To end the closing travel of a hand-turned valve, a stop on the inner end of the drive spindle must catch the bronze nut before the gate or the bearing takes the user's full force. Taking the spindle's end face as zero, the spindle is 10 mm across with an M5 hole in its centre, the nut's face arrives at zero around it, and the stop turns with the spindle inside a 13 mm well whose floor comes as near as 10.5 mm, of which an M5 cap screw's head (8.5 mm across) needs 5 mm. A 3 N m twist at the knob becomes 3 N m / (4.5 mm x tan 10°) = 3.8 kN on the stop; it works in room air, is baked at 150 °C, and 400 are needed each year.

The stop must reach past the 10 mm spindle to catch the nut, yet turn freely in a 13 mm well. A plain ring 12 mm across does both: it overlaps the nut by 1 mm all round and clears the well by 0.5 mm.

The nut then bears on 35 mm², or 3.8 kN / 35 mm² = 110 MPa. The ring is 4 mm thick, because the nut pushes at its rim while the screw's head holds its middle. Shear round the head is 3.8 kN / (π x 8.5 x 4 mm²) = 36 MPa, which 304L bears easily. With the head's 5 mm the stack is 9 mm, so 1.5 mm stays free before the well's floor.

The 5.1 mm bore fits the M5 screw closely, which keeps the ring centred. The fillet under the screw's head can be 5.7 mm across, though, up to 0.6 mm too wide for the head to sit flat on a sharp-edged bore. Both ends of the bore therefore have a 0.4 mm chamfer, which opens them to 5.9 mm and lets the ring go on either way round. All its faces are round or flat, so it is turned and cut off from bar.

The part in FreeCAD (millimetres):

```python
"""Travel stop. Meets the drive nut when shut, so that a hand's full force reaches neither the bearing nor the gate."""

import FreeCAD as App
import Part
from FreeCAD import Vector

STOP_D = 12
STOP_T = 4
STOP_CLEAR = 5.1
BORE_EDGE = 0.4  # clears the fillet under the screw's head

stop = Part.makeCylinder(STOP_D / 2, STOP_T)
bore = Part.makeCylinder(STOP_CLEAR / 2, STOP_T + 2, Vector(0, 0, -1))

ring = stop.cut(bore)
bore_rims = [e for e in ring.Edges if isinstance(e.Curve, Part.Circle) and abs(e.Curve.Radius - STOP_CLEAR / 2) < 1e-3]

result = ring.makeChamfer(BORE_EDGE, bore_rims)
Part.show(result)
```
